The front wall of a low warehouse robot hides its works and carries what faces forward. Datum: middle of the base plate's top; x across, the front at y = -470.

- Outline: flat to x = ±89, a 500 mm radius for 15°, then 160 mm corners to the sides at x = ±341. It ends at y = -255, where side panels begin.
- Base threads: M5 at (±66, -456) and (±327, -276).
- The top cover hangs outside it, down to z = 187. On each side a leg of the cover reaches down to z = 9, from y = -282 back over the seam.
- Safety scanner: axis at y = -438, scan plane at z = 73. It needs at least 150° of open view.
- Stop button: 16 mm thread at x = 0, z = 152.
- Lamps: a light panel behind each corner, from z = 90 to 182, seen from front and side.
- Contact bumper along the foot, its lead at x = 38, z = 10.
- It comes off for battery changes. Indoors; 300 a year.

Large radii and a few hundred a year suit sheet steel: DC01, 1.5 mm, cut flat with all its openings, then folded at the tabs and rolled to the outline. No form tool is needed.

The wall is 199 mm high, so the top cover overlaps it by 12 mm. Four tabs, 25 mm long, are bent in at the foot with a hole over each base thread. Once the top cover is off, four screws free the whole wall.

The scanner's slot is open, 300 x 24 mm. Its ends lie about 28 mm ahead of the scanner's axis, so the view is 2 x atan(150/28.3), just over 158°. A pane would collect dust in the scan plane.

Each corner has one long lamp window. It starts about 128 mm from the middle along the wall and runs round the bend to 368, so it shows from the front and from the side. Its edges stay inside the light panel's height.

A 16.3 mm hole takes the stop button, and a 6 mm hole the bumper's lead.

CAD program (CadQuery, mm):

```python
"""Front fascia. Here z = 0 is the floor, 33 below the base plate's top; x and y are as in the brief."""

import math
import cadquery as cq


def sin(angle):
    return math.sin(math.radians(angle))


def cos(angle):
    return math.cos(math.radians(angle))


def tan(angle):
    return math.tan(math.radians(angle))


SIDES = (-1, 1)
HALF_W, HALF_L = 341, 470
BOW_R, BOW_A, LINK, CORNER_R = 500, 15, 4, 160
FLAT_X = HALF_W - CORNER_R * (1 - sin(BOW_A)) - LINK * cos(BOW_A) - BOW_R * sin(BOW_A)
BOW_END = FLAT_X + BOW_R * math.radians(BOW_A)
CORNER_X = HALF_W - CORNER_R
CORNER_Y = HALF_L - BOW_R * (1 - cos(BOW_A)) - LINK * sin(BOW_A) - CORNER_R * cos(BOW_A)
FLOOR_GAP = 25
BASE_T = 8
BASE_Z = FLOOR_GAP + BASE_T
SKIRT_T = 1.5
SKIRT_TOP = 232
SEAM_Y = 255
END_TAB_X = 66
END_TAB_W = 34
CORNER_TAB_Y = 276
CORNER_TAB_W = 30
FLOOR_TAB_L = 25
SKIRT_SCREW = 14
FRONT_LAMP = [(128, 184, 14), (140, 136, 18), (250, 138, 300), (330, 150, 5), (368, 207, 4), (250, 190, 300)]
SLOT_W, SLOT_H, SLOT_Z = 300, 24, 106  # open, with no pane: the scanner sees 158 degrees through it, and the robot's whole width from 20 ahead of the bumper
FRONT_STOP_Z = 185
STOP_HOLE = 16
BUMPER_LEAD = (38, 43)


def corner_cuts(points):
    """For each corner (x, y, radius) of a polygon: where its rounding begins, its middle, and where it ends."""
    cuts = []
    for k, (x, y, radius) in enumerate(points):
        here = cq.Vector(x, y)
        back, on = ((cq.Vector(*points[i % len(points)][:2]) - here).normalized() for i in (k - 1, k + 1))
        half = math.degrees(back.getAngle(on)) / 2
        reach = radius / tan(half)
        cuts.append((here + back * reach, here + (back + on).normalized() * (radius / sin(half) - radius), here + on * reach))
    return cuts


def outline(plane, points):
    """A polygon with rounded corners, as a wire on the plane."""
    cuts = corner_cuts(points)
    start, middle, end = cuts[0]
    wire = cq.Workplane(plane).moveTo(start.x, start.y).threePointArc(middle, end)
    for start, middle, end in cuts[1:]:
        wire = wire.lineTo(start.x, start.y).threePointArc(middle, end)
    return wire.close().val()


def wall(along, out=0):
    """The point of the front wall that lies so far along it from the middle toward +x, and its outward normal."""
    if along <= BOW_END:
        centre, radius, angle = cq.Vector(FLAT_X, BOW_R - HALF_L), BOW_R, math.degrees((along - FLAT_X) / BOW_R)
    else:
        centre, radius, angle = cq.Vector(CORNER_X, -CORNER_Y), CORNER_R, BOW_A + math.degrees((along - BOW_END - LINK) / CORNER_R)
    normal = cq.Vector(sin(angle), -cos(angle))
    return centre + normal * (radius + out), normal


def front(out=0):
    """The robot's outline in plan as far back as the seam, grown by out and raised to the skirt's height."""
    corner = BOW_END + LINK
    corner_l = CORNER_R * math.radians(90 - BOW_A)
    link_end = wall(corner, out)[0]
    return (
        cq.Workplane("XY", origin=(0, 0, BASE_Z))
        .moveTo(0, -HALF_L - out)
        .lineTo(FLAT_X, -HALF_L - out)
        .threePointArc(wall((FLAT_X + BOW_END) / 2, out)[0], wall(BOW_END, out)[0])
        .lineTo(link_end.x, link_end.y)
        .threePointArc(wall(corner + corner_l / 2, out)[0], wall(corner + corner_l, out)[0])
        .lineTo(HALF_W + out, -SEAM_Y)
        .lineTo(0, -SEAM_Y)
        .close()
        .extrude(SKIRT_TOP - BASE_Z)
        .mirror("YZ", union=True)
    )


def wall_window(points):
    """A cutter for a window in the curved wall, square to the wall at both of its ends."""
    (a, normal_a), (b, normal_b) = wall(min(p[0] for p in points)), wall(max(p[0] for p in points))
    apex = a + normal_a * ((b - a).cross(normal_b).z / normal_a.cross(normal_b).z)
    way = (normal_a + normal_b).normalized()
    rays = [wall(p[0])[0] - apex for p in points]
    across = cq.Vector(0, 0, 1).cross(way)
    depths = [ray.dot(way) for ray in rays]
    sections = [
        outline(
            cq.Plane(apex + way * depth, across, way),
            [(ray.dot(across) * depth / ray.dot(way), *p[1:]) for ray, p in zip(rays, points)],
        )
        for depth in (min(depths) - 8, max(depths) + 8)
    ]
    return cq.Workplane(obj=cq.Solid.makeLoft(sections, True))


def floor_tabs(body, places, width):
    """Tabs bent in at the skirt's lower edge, with their reliefs. Each place lies on the outer face, with its +y inward."""
    bend = 2 * SKIRT_T
    tab = (
        cq.Workplane("YZ")
        .moveTo(0, 6)
        .lineTo(0, bend)
        .tangentArcPoint((bend, 0), relative=False)
        .lineTo(FLOOR_TAB_L, 0)
        .lineTo(FLOOR_TAB_L, SKIRT_T)
        .lineTo(bend, SKIRT_T)
        .tangentArcPoint((SKIRT_T, bend), relative=False)
        .lineTo(SKIRT_T, 6)
        .close()
        .extrude(width / 2, both=True)
        .cut(cq.Workplane("XY").center(0, SKIRT_SCREW).circle(6 / 2).extrude(SKIRT_T))
    )
    relief = cq.Workplane("XY").box(width + 4, 8, 10)
    for place in places:
        body = body.cut(cq.Workplane(obj=relief.val().moved(place)))
        body = body.union(cq.Workplane(obj=tab.val().moved(place)))
    return body


fascia = front().cut(front(-SKIRT_T))
fascia = floor_tabs(fascia, [cq.Location((s * END_TAB_X, -HALF_L, BASE_Z)) for s in SIDES], END_TAB_W)
fascia = floor_tabs(
    fascia,
    [cq.Location((s * HALF_W, -CORNER_TAB_Y, BASE_Z), (0, 0, 1), s * 90) for s in SIDES],
    CORNER_TAB_W,
)

lamp = wall_window(FRONT_LAMP)
fascia = fascia.cut(lamp).cut(lamp.mirror("YZ"))

slot = cq.Workplane("XY").box(SLOT_W, 40, SLOT_H).edges("|Y").fillet(5).translate((0, -HALF_L, SLOT_Z))
fascia = fascia.cut(slot)

fascia_face = cq.Workplane("XZ", origin=(0, -HALF_L, 0))
fascia = fascia.cut(fascia_face.pushPoints([(0, FRONT_STOP_Z)]).circle((STOP_HOLE + 0.3) / 2).extrude(-5))
fascia = fascia.cut(
    cq.Workplane("XZ", origin=(0, -HALF_L, 0)).pushPoints([BUMPER_LEAD]).circle(6 / 2).extrude(-5)
)

result = fascia
```
